Design the sleeve that guides a pulley's sliding sheave along a 39.96 mm post and turns belt torque into closing force; 20,000 are needed a year. Heights count from its lower end: an aluminium sheave must be fixed for good over the lowest 21 mm, within 65 mm across, two bought bushes (40 x 44 x 12) and two lip seals (40 x 47 x 4) go inside, and a cover with a 50.1 mm bore slides over the outside from 21 to 76.5 mm and must hold grease in with 1.5 mm O-rings. Four 12 mm rollers, 4.2 mm wide and 90° apart, sit on the post at 53 mm height and 20 to 24.3 mm radius; they must make the sleeve turn 45°, right-handed, as it rises 20 mm, with 0.9 mm to spare below the rest position, and each presses with up to 1,370 N, while the belt's tilting load calls for bushes as far apart as possible.

Each roller touches its track over about 3.75 mm, which gives a contact pressure near 1.5 GPa. That calls for a hard skin, so the sleeve is 16MnCr5, turned from tube and case hardened round the slots.

The four slots are 12.4 mm wide and climb at 48° to the plane of rotation. Their round ends, 12.5 mm across, suit the cutter, and the lower ones stop the stroke. The wall is 4.7 mm, so the full track width lies inside the cover.

Seals sit at the very ends and bushes just behind them, 57 mm between centres, with the slots in between. O-ring grooves 47.6 mm across lie below and above the slots and squeeze the cord by 17%.

The 56 mm foot has two ring grooves and four notches, round which the sheave is cast. The shrinking aluminium closes the seats inside, so those are finish bored afterwards.

CAD program (FreeCAD, mm):

```python
"""Cam sleeve."""

import math

import FreeCAD as App
import Part
from FreeCAD import Vector

ANCHOR_D, ANCHOR_L = 56, 21
RING_AT, RING_W, RING_DEPTH = 3.5, 3.5, 2.5  # two grooves hold the casting against rocking
KEY_W, KEY_DEPTH = 6, 2  # four notches between them take the torque
NOSE_L = 31  # from the sleeve's lower end to the middle of the belt's groove
EDGE = 0.5  # chamfer of turned edges
SLEEVE_D, SLEEVE_L = 50, NOSE_L + 46
SLEEVE_BORE = 40.6
BUSH_D, BUSH_L = 44, 12  # ISO 3547
SEAL_D, SEAL_W = 47, 4
BUSH_SEAT = SEAL_W + BUSH_L  # depth from the sleeve's ends
STROKE, TWIST, SPARE = 20, 45, 2  # SPARE: degrees of slot left for a thinner spacer under the sleeve, which then rests lower
LEAD = 360 * STROKE / TWIST
ROLLER_D = 12
SLOT_W, SLOT_END_D = ROLLER_D + 0.4, ROLLER_D + 0.5
CAM_R, SLOT_Z = (SLEEVE_D + SLEEVE_BORE) / 4, NOSE_L + 2  # the slots' middle radius and lower ends
PINS = 4
GLAND_D = 47.6
GLAND_W = 2
GLAND_EDGE = 0.15
GLANDS = ANCHOR_L + 3, SLEEVE_L - BUSH_SEAT + 2  # under and over the slots
ANCHOR_RINGS = RING_AT, ANCHOR_L - RING_AT - RING_W
SLEEVE_END = [(SEAL_D / 2, 0, 0.3), (SEAL_D / 2, SEAL_W), (BUSH_D / 2, SEAL_W, 0.3), (BUSH_D / 2, BUSH_SEAT, -0.5), (SLEEVE_BORE / 2, BUSH_SEAT)]
AXIS = Vector(0, 0, 1)


def turned(outline):
    """Revolves an outline about z; a corner's third number is its chamfer or, if negative, its fillet."""
    first = Vector(outline[0][0], 0, outline[0][1])
    last = first
    edges = []
    for before, (r, z, *edge), after in zip(outline, outline[1:], outline[2:] + outline[:1]):
        corner = Vector(r, 0, z)
        if not edge:
            edges.append(Part.LineSegment(last, corner).toShape())
            last = corner
            continue
        size = edge[0]
        start, end = [corner + (Vector(p[0], 0, p[1]) - corner).normalize() * abs(size) for p in (before, after)]
        edges.append(Part.LineSegment(last, start).toShape())
        if size > 0:
            edges.append(Part.LineSegment(start, end).toShape())
        else:
            middle = corner + (start + end - corner * 2) * (1 - math.sqrt(0.5))  # of a square corner's arc
            edges.append(Part.Arc(start, middle, end).toShape())
        last = end
    edges.append(Part.LineSegment(last, first).toShape())
    return Part.Face(Part.Wire(edges)).revolve(Vector(), AXIS, 360)


def groove(outer, root, z, wide, *edge):
    """Corners of a square groove, going up."""
    return [(outer / 2, z, *edge), (root / 2, z), (root / 2, z + wide), (outer / 2, z + wide, *edge)]


def around(shape):
    """Copies of a shape about z, one for each pin."""
    return [shape.rotated(Vector(), AXIS, i * 360 / PINS) for i in range(PINS)]


def anchor():
    rings = [corner for z in ANCHOR_RINGS for corner in groove(ANCHOR_D, ANCHOR_D - 2 * RING_DEPTH, z, RING_W, EDGE)]
    bore_r = SEAL_D / 2 + 1
    foot = turned([(bore_r, 0), (ANCHOR_D / 2, 0, EDGE), *rings, (ANCHOR_D / 2, ANCHOR_L), (bore_r, ANCHOR_L)])
    key_l = ANCHOR_L - 2 * RING_AT - RING_W
    key = Part.makeBox(2 * KEY_DEPTH, KEY_W, key_l, Vector(ANCHOR_D / 2 - KEY_DEPTH, -KEY_W / 2, (ANCHOR_L - key_l) / 2))
    return foot.cut(around(key))


glands = [corner for z in GLANDS for corner in groove(SLEEVE_D, GLAND_D, z - GLAND_W / 2, GLAND_W, GLAND_EDGE)]

path = Part.makeHelix(LEAD, LEAD * (TWIST + SPARE) / 360, CAM_R)
middle = Vector(CAM_R, 0, 0)
radial = Vector(4, 0, 0)
across = Vector(0, LEAD, -2 * math.pi * CAM_R).normalize() * (SLOT_W / 2)  # square to the helix
section = Part.makePolygon([
    middle - radial - across,
    middle + radial - across,
    middle + radial + across,
    middle - radial + across,
    middle - radial - across,
])
slot = path.makePipeShell([section], True, True)
ends = []
for angle, way in ((0, 1), (TWIST + SPARE, -1)):  # the way of each axis keeps the cylinder's seam inside the slot
    end = Part.makeCylinder(SLOT_END_D / 2, 9, Vector(CAM_R - way * 4.5, 0, LEAD * angle / 360), Vector(way, 0, 0))
    ends.append(end.rotated(Vector(), AXIS, angle))
slot = slot.fuse(ends)
slot.translate(Vector(0, 0, SLOT_Z))

sleeve = anchor().fuse(
    turned([(SLEEVE_D / 2, 0), *glands, (SLEEVE_D / 2, SLEEVE_L, EDGE), *[(x, SLEEVE_L - z, *edge) for x, z, *edge in SLEEVE_END], *SLEEVE_END[::-1]])
).removeSplitter()

result = sleeve.cut(around(slot))
Part.show(result)
```
